Between a robot's round body and its lid goes a black ring that carries the lid and lets air in for a fan inside. Heights count from the flat ledge that it stands on: four M4 studs at radius 153 mm, 50 and 138 degrees either side of the front, rise 12 mm, and the lid's rim, 174 mm inside and 177 mm outside in radius, rests at 44 mm and must be centred yet lift off. At the left and right, shoulders of the body close in to radius 166.7 mm up to a height of 14 mm, and to 176.4 mm from 22 mm upward. A push on the mast in the lid can load one side of the rim with 100 N. It is wiped with disinfectant. Plan for 600 a year, unpainted.

The shoulders dictate a step: a waist of 166 mm radius up to 15 mm, then out to 176 mm, which leaves less than 1 mm to them. A ring with such a step, tabs and many slots is moulded in one piece, in black ABS.

At 44 mm a shoulder carries the lid's rim. A spigot rises 8 mm above it at 173.3 mm radius, 0.7 mm inside the lid, with a tapered tip. It centres the lid, which still lifts straight off.

Air enters through 58 slots in the waist, half in front and half at the rear, where the shoulders don't cover them. Each is about 3 mm wide and 10 mm high, which gives some 1,600 mm² in all. They start at the lower edge. Some 4 mm of wall remains between neighbours, 3 mm thick; if ten of these ribs took the whole 100 N, it would press them with less than 1 MPa. But the lid's rim bears about 10.5 mm further out than the ribs' middle, so they could also have to take 1,050 N mm of bending. Their ten sections have 60 mm³ together, which makes some 18 MPa in all. ABS yields at about 40 MPa, so they hold.

Four inner tabs, 4.5 mm thick, go over the studs and lie clear of the slots.

The part in build123d (millimetres):

```python
"""Neck. The black stepped ring under the lid. The slots in its waist let the fog fan's air in."""

from math import cos, radians, sin
from build123d import *

WALL = 3  # moulded shells
DRAFT = 0.6
CLEAR = {3: 3.4, 4: 4.5, 5: 5.5, 6: 6.6}  # ISO 273 medium clearance holes


def at_bearing(radius, bearing, y0=0):
    return (radius * sin(radians(bearing)), y0 - radius * cos(radians(bearing)))


def both_sides(*points):
    return [(side * x, y) for x, y in points for side in (1, -1)]


def round_about(radius, *bearings, y0=0):
    return both_sides(*(at_bearing(radius, b, y0) for b in bearings))


WAIST_R, WAIST_H, NECK_R, NECK_STEP, NECK_H = 166, 15, 176, 23, 44
SPIGOT_H = 8
VENT_W, VENT_H, VENT_PITCH, VENT_COUNT = 3, 10, 2.5, 29
NECK_SCREWS, NECK_TAB = round_about(153, 50, 138), 4.5
LID_R = 177
LID_PLAY, SPIGOT_WALL = 0.7, 1.6
NECK_BORE = LID_R - WALL - LID_PLAY - SPIGOT_WALL


def section(*points, plane=Plane.XZ):
    """A closed outline; a third number rounds that corner."""
    with BuildSketch() as sketch:
        Polygon(*(p[:2] for p in points), align=None)
        for x, y, radius in (p for p in points if len(p) == 3):
            fillet(sketch.vertices().sort_by_distance((x, y, 0))[0], radius)
    face = sketch.face()
    return plane * (face if face.normal_at().Z > 0 else -face)


def spun(*points):
    """A body of revolution about z, from (radius, height) corners."""
    return Solid.revolve(section(*points), 360, Axis.Z)


def facing_front(y, z=0):
    return Plane(origin=(0, y, z), x_dir=(1, 0, 0), z_dir=(0, -1, 0))


def vent_bearings():
    return [middle + (k - (VENT_COUNT - 1) / 2) * VENT_PITCH for middle in (0, 180) for k in range(VENT_COUNT)]


top, spigot, bore = NECK_H + SPIGOT_H, LID_R - WALL - LID_PLAY, WAIST_R - WALL
with BuildPart() as neck:
    add(spun((WAIST_R, 0), (WAIST_R + 0.2, WAIST_H), (NECK_R - 0.3, NECK_STEP, 3), (NECK_R, NECK_H), (spigot, NECK_H), (spigot - 0.1, top - 1),
             (spigot - 0.7, top), (NECK_BORE + 0.1, top), (NECK_BORE - 0.2, NECK_STEP + 1.5), (bore + 0.2, WAIST_H + 1.8), (bore, 0)))
    with BuildSketch():
        for x, y in NECK_SCREWS:
            SlotCenterPoint((x * 1.05, y * 1.05), (x, y), 14)
        Circle(bore + 1, mode=Mode.INTERSECT)
        with Locations(*NECK_SCREWS):
            Circle(CLEAR[4] / 2, mode=Mode.SUBTRACT)
    extrude(amount=NECK_TAB, taper=DRAFT)
    slot = section((-VENT_W / 2, 0), (VENT_W / 2, 0), (VENT_W / 2 - 0.2, VENT_H), (0.2 - VENT_W / 2, VENT_H), plane=facing_front(2 - bore))
    add([Solid.extrude(slot, (0, -8, 0)).rotate(Axis.Z, b) for b in vent_bearings()], mode=Mode.SUBTRACT)

result = neck.part
```
